- Props a drone's battery floor halfway between two bulkheads and passes the load into the belly skin.
- Position: front face 214 mm behind the nose tip. Heights are from the ground.
- Above it: a flat floor 152 mm wide, underside at 101 and top at 104, with a slot 24.2 × 3.2 mm on the centre line. Two battery packs stand on the floor, 132.5 mm wide together, and must slide in from above and in front.
- Below it: a formed skin 1.1 mm thick, outside at 84 on the keel, about 80 mm of inside half width at height 101. A glass strip 20 × 0.5 mm lies along the keel inside.
- Load: up to 130 N down at 3.5 g.
- Damp air, -20 to 45 °C.
- 100 needed each year.

A full ring would stand in the packs' way, so the frame stops at the floor's underside and fills only the shallow space below. That leaves a web about 160 mm wide at the top and 15 mm high on the keel.

It is flat, so I cut it by laser from 3 mm birch plywood, which bonds well to floor and skin; it still needs varnish against damp. The floor bears on the top edge on both sides of the tab: 130 N over some 380 mm², 0.3 MPa. The curved lower edge spreads the load along the skin instead of pressing at one point.

One 24 mm tab fits the floor's slot and ends flush with the floor's top, so the packs lie flat. A notch 20.6 mm wide clears the glass strip.

The part in CadQuery (millimetres):

```python
"""Cradle frame."""

import math
import cadquery as cq

FILLED = 0.18
PLY = 3
LENGTH = 1260
THRUST_Z = 221
HULL = [  # x, half width, belly, crown, height of the widest line, fullness above and below it
    (0, 0, 130, 130, 130, 2.1, 2.3),
    (8, 23, 112, 151, 130, 2.1, 2.4),
    (30, 45, 100, 174, 132, 2.2, 2.7),
    (70, 69, 91, 200, 137, 2.3, 3.1),
    (130, 87, 86, 220, 142, 2.4, 3.5),
    (200, 95, 84, 233, 146, 2.4, 3.5),
    (290, 98, 85, 243, 151, 2.4, 3.5),
    (400, 97, 87, 249, 155, 2.4, 3.5),
    (520, 95, 91, 250, 158, 2.4, 3.5),
    (620, 90, 97, 249, 161, 2.4, 3.5),
    (720, 79, 108, 247, 166, 2.4, 3.5),
    (830, 63, 126, 245, 176, 2.4, 3.4),
    (930, 48, 145, 244, 187, 2.4, 3.2),
    (1020, 37, 161, 244, 197, 2.4, 3.0),
    (1130, 29, 178, 245, 209, 2.3, 2.6),
    (1210, 26, 191, 246, 218, 2.1, 2.1),
    (LENGTH, 25, 196, 246, THRUST_Z, 2, 2),
]
SHELL = 1.1
DRAFT = 2.8  # crown and belly fall away from the seam of the two halves
SEAM_STRIP = (20, 0.5)  # glass strips lap the seam from inside, between the openings
CONE_X = 1000  # the tail cone is a piece of its own
CRADLE_X = 214  # front face
FLOOR_Z = 104
TAB = 24


def smooth(rows, at, warp=float):
    """The row at a station, on curves that pass through the given rows and never overshoot them."""
    stations = [warp(r[0]) for r in rows]
    k = min(max(sum(s <= warp(at) for s in stations) - 1, 0), len(rows) - 2)

    def rate(i):
        return [(b - a) / (stations[i + 1] - stations[i]) for a, b in zip(rows[i][1:], rows[i + 1][1:])]

    def slope(i):
        if i in (0, len(rows) - 1):
            return rate(max(i - 1, 0))
        return [2 * p * q / (p + q) if p * q > 0 else 0 for p, q in zip(rate(i - 1), rate(i))]

    h = stations[k + 1] - stations[k]
    t = (warp(at) - stations[k]) / h
    return [(1 + 2 * t) * (1 - t) ** 2 * a + t * (1 - t) ** 2 * h * p + t * t * (3 - 2 * t) * b + t * t * (t - 1) * h * q
            for a, b, p, q in zip(rows[k][1:], rows[k + 1][1:], slope(k), slope(k + 1))]


def steps(start, end, count):
    return [start + (end - start) * k / count for k in range(count + 1)]


def oval(angle, fullness):
    """A point of the unit section, across and up; fullness 2 is a circle, 5 nearly square."""
    across, up = math.sin(angle), math.cos(angle)
    radius = (abs(across) ** fullness + abs(up) ** fullness) ** (-1 / fullness)
    return radius * across, radius * up


def hull_row(x):
    return smooth(HULL, max(x, 1e-4), math.sqrt)


def hull_skin(x, angle):
    half, belly, crown, mid, above, below = hull_row(x)
    upper = math.cos(angle) > 0
    across, up = oval(angle, above if upper else below)
    fall = math.tan(math.radians(DRAFT)) * min(max((CONE_X + 150 - x) / 130, 0), 1) * half * abs(across)
    return cq.Vector(x, half * across, mid + up * ((crown - mid if upper else mid - belly) - fall))


def hull_normal(x, angle):
    angle, step = min(max(angle, 0.003), math.pi - 0.003), min(0.2, x / 2)
    along = hull_skin(x + step, angle) - hull_skin(x - step, angle)
    return along.cross(hull_skin(x, angle + 0.002) - hull_skin(x, angle - 0.002)).normalized()


def hull_points(x, depth):
    """The right half of the section at x, from the crown to the belly, that far inside the skin, as y and z."""
    points = []
    for angle in steps(0, math.pi, 24):
        source = x
        for _ in range(3):
            normal = hull_normal(source, angle)
            source = max(x + depth * normal.x, 0.05)
        point = hull_skin(source, angle) - normal * depth
        points.append((point.y if 0 < angle < 3.14 else 0, point.z))
    return points


def inside(depth):
    """A plate that fills the hull at the cradle, that far inside the skin."""
    right = hull_points(CRADLE_X, depth)
    left = [(-y, z) for y, z in reversed(right)]
    stations = list(range(len(right)))
    return (
        cq.Workplane("YZ", origin=(CRADLE_X, 0, 0))
        .spline(right, parameters=stations)
        .spline(left, parameters=stations)
        .wire()
        .extrude(PLY)
    )


def plate(width, height, z):
    """A rectangular plate in the plane of the frame, centred at height z."""
    return cq.Workplane("YZ", origin=(CRADLE_X, 0, z)).rect(width, height).extrude(PLY)


# notched for the seam strip along the keel
notch = plate(SEAM_STRIP[0] + 0.6, 12, hull_skin(CRADLE_X, math.pi).z).cut(inside(SHELL + 2 * FILLED + SEAM_STRIP[1]))

cradle = (
    inside(SHELL + 0.15)
    .cut(notch)
    .cut(plate(220, 200, FLOOR_Z - PLY + 100))
    .union(plate(TAB, PLY, FLOOR_Z - PLY / 2))
)

result = cradle
```
